A press's height setting must not creep when its arm is swung. A two-part clamp grips the handwheel's hub and is kept from turning by a rod; this is the half that carries the rod.

Datum is the wheel's axis, at the middle of the hub's groove. The groove is 24.2 mm high, round a neck of 45.94 mm. The other half faces this one across a 2 mm gap, centred on the axis; on the fixed bolt's side its heel fills the gap and bears on this half. Two M12 screws draw the halves together, 38 mm to either side of the axis; one is a fixed bolt, the other a T-screw worked by hand. They reach up to 13 mm into this half.

The rod is 12 mm thick, parallel to the axis and 115 mm from it, 25 degrees round from the T-screw's side. It hangs down into a lug on the frame, whose top is up to 122 mm below the datum, as the height is set. Swinging the arm takes at most 50 N at 474 mm radius. Indoor use, 200 a year.

The drag on the clamp cannot exceed what swings the arm, 50 N x 0.474 m = 24 N m. At 115 mm the rod then pushes with 206 N at most. That is little, so mild steel will do. The outline comes from a laser-cut blank, and the mill makes the faces, the step and the holes.

The body is 24 mm high and fills the groove with 0.2 mm of play, so it follows the wheel up and down. Round the 46 mm bore the wall is 12 mm. The ears are 27 mm deep, which gives the screws 17 mm of thread in closed holes.

A tail 24 mm wide and 12 thick runs out to the rod, flush with the body's underside. Its width leaves 6 mm on each side of the rod's M12 thread. Where it leaves the body it bends with only 206 x 59 / 1,152 = 11 MPa. The lug pushes the rod up to 122 - 6 = 116 mm below the tail's middle, so it also twists the tail, with 206 x 116 / (0.246 x 24 x 12²) = 28 MPa of shear. Even if both peaked at one spot, that would be √(11² + 3 x 28²) = 50 MPa, and mild steel yields at over 200.

CAD program (OpenSCAD, mm):

```openscad
// Clamp body.

$fn = 96;
eps = 0.01;

GUIDE_R = 115;
GUIDE_ANGLE = -12;
GUIDE_D = 12;
CLAMP_H = 24;
CLAMP_BORE = 46;
CLAMP_D = 70;
CLAMP_GAP = 2;
CLAMP_ANGLE = -37;
CLAMP_SCREW_X = 38;
CLAMP_X = 51;
CLAMP_BODY_T = 27;
TAIL_W = 24;
TAIL_T = 12;
TAIL_L = GUIDE_R + 26;
TAIL_ANGLE = GUIDE_ANGLE - CLAMP_ANGLE;
TAIL_TOP = TAIL_T - CLAMP_H / 2;
CLAMP_EDGE_R = 3;
CLAMP_COVE_R = 4.5;
TAIL_ROOT = 40;
TAIL_R = 10;
CLAMP_M = 12;
CLAMP_PITCH = 1.75;
CLAMP_TAP_DRILL = 10.2;
CLAMP_TAP_IN = 17;

// A blind thread along +z, drilled three pitches deeper.
module tapped(d, drill_d, pitch, depth) {
    translate([0, 0, -eps]) {
        cylinder(d = d, h = depth + eps);
        cylinder(d = drill_d, h = depth + 3 * pitch + eps);
    }
}

// Half of the clamp that sits in the groove of the handwheel's hub.
module clamp_plan(ear) {
    intersection() {
        offset(r = -CLAMP_COVE_R) offset(delta = CLAMP_COVE_R)
            union() {
                circle(d = CLAMP_D);
                offset(r = CLAMP_EDGE_R) offset(delta = -CLAMP_EDGE_R)
                    square([2 * CLAMP_X, CLAMP_GAP + 2 * ear], center = true);
            }
        translate([-2 * CLAMP_X, CLAMP_GAP / 2])
            square([4 * CLAMP_X, CLAMP_D]);
    }
}

module clamp_tail() {
    rotate(TAIL_ANGLE)
        hull() {
            translate([TAIL_ROOT, -TAIL_W / 2])
                square([TAIL_L - TAIL_R - TAIL_ROOT, TAIL_W]);
            for (side = [-1, 1])
                translate([TAIL_L - TAIL_R, side * (TAIL_W / 2 - TAIL_R)])
                    circle(r = TAIL_R);
        }
}

difference() {
    union() {
        translate([0, 0, -CLAMP_H / 2])
            linear_extrude(height = CLAMP_H)
                clamp_plan(CLAMP_BODY_T);
        translate([0, 0, TAIL_TOP - TAIL_T])
            linear_extrude(height = TAIL_T)
                clamp_tail();
    }

    cylinder(d = CLAMP_BORE, h = 2 * CLAMP_H, center = true);

    // M12
    rotate(TAIL_ANGLE)
        translate([GUIDE_R, 0, TAIL_TOP - TAIL_T - eps])
            cylinder(d = GUIDE_D, h = TAIL_T + 2 * eps);

    for (x = [-CLAMP_SCREW_X, CLAMP_SCREW_X])
        translate([x, CLAMP_GAP / 2, 0])
            rotate([-90, 0, 0])
                tapped(CLAMP_M, CLAMP_TAP_DRILL, CLAMP_PITCH, CLAMP_TAP_IN);
}
```
